A small pouch battery of 4.4 g lies in a toy aircraft's bay, located sideways by the walls. Something must hold it down through a 1 m fall and still let the pouch swell with age.

Heights are from the battery's top, x and y from the craft's centre:
- The flat of the pouch spans x -5.6 to 8.8 and y -8.8 to 8.8.
- A steel card socket hangs above it, its lid at 1.4 mm, over x -4.2 to 7.8 and y -1.6 to 9.8.
- Elsewhere the circuit board is 2.8 mm up.
- A charge socket with its pins comes as far as x -6.4; the pins' feet go on to x -5.6, but 2.5 mm up.
- A camera cushion on the battery takes x ±2.5, y -9.1 to -7.1.

It is fitted to the battery before the board goes on. Yearly need: 200,000.

Holding down and giving way are both jobs for soft foam. The strip is 2 mm thick and adhesive on both sides, so the pad stays on the battery during assembly and then sticks to the card socket.

Under the socket's lid it is squeezed from 2 to 1.4 mm, by 30%. That keeps a steady push on the pouch and leaves the foam's remaining thickness to yield as the pouch swells. Beside the socket the pad stands free, 0.8 mm below the board.

At 15 x 15.5 mm, centred on x 1.5, y 1.25, it covers most of the pouch. Only the 12 x 10.6 mm under the lid pushes; the rest lies as a cushion between pouch and board. The pad stays 0.4 mm from the charge socket's pins and 0.6 mm from the camera's cushion. A plain rectangle with 0.5 mm corners is cut in one stroke of a steel-rule die.

The part in build123d (millimetres):

```python
"""Foam pad. The origin is the middle of its underside, which lies on the battery's top at x 1.5, y 1.25 from the craft's centre."""

from build123d import *

PAD_L = 15
PAD_W = 15.5
PAD_T = 2
PAD_CORNER = 0.5

with BuildPart() as pad:
    with BuildSketch():
        RectangleRounded(PAD_L, PAD_W, PAD_CORNER)
    extrude(amount=PAD_T)

result = pad.part
```
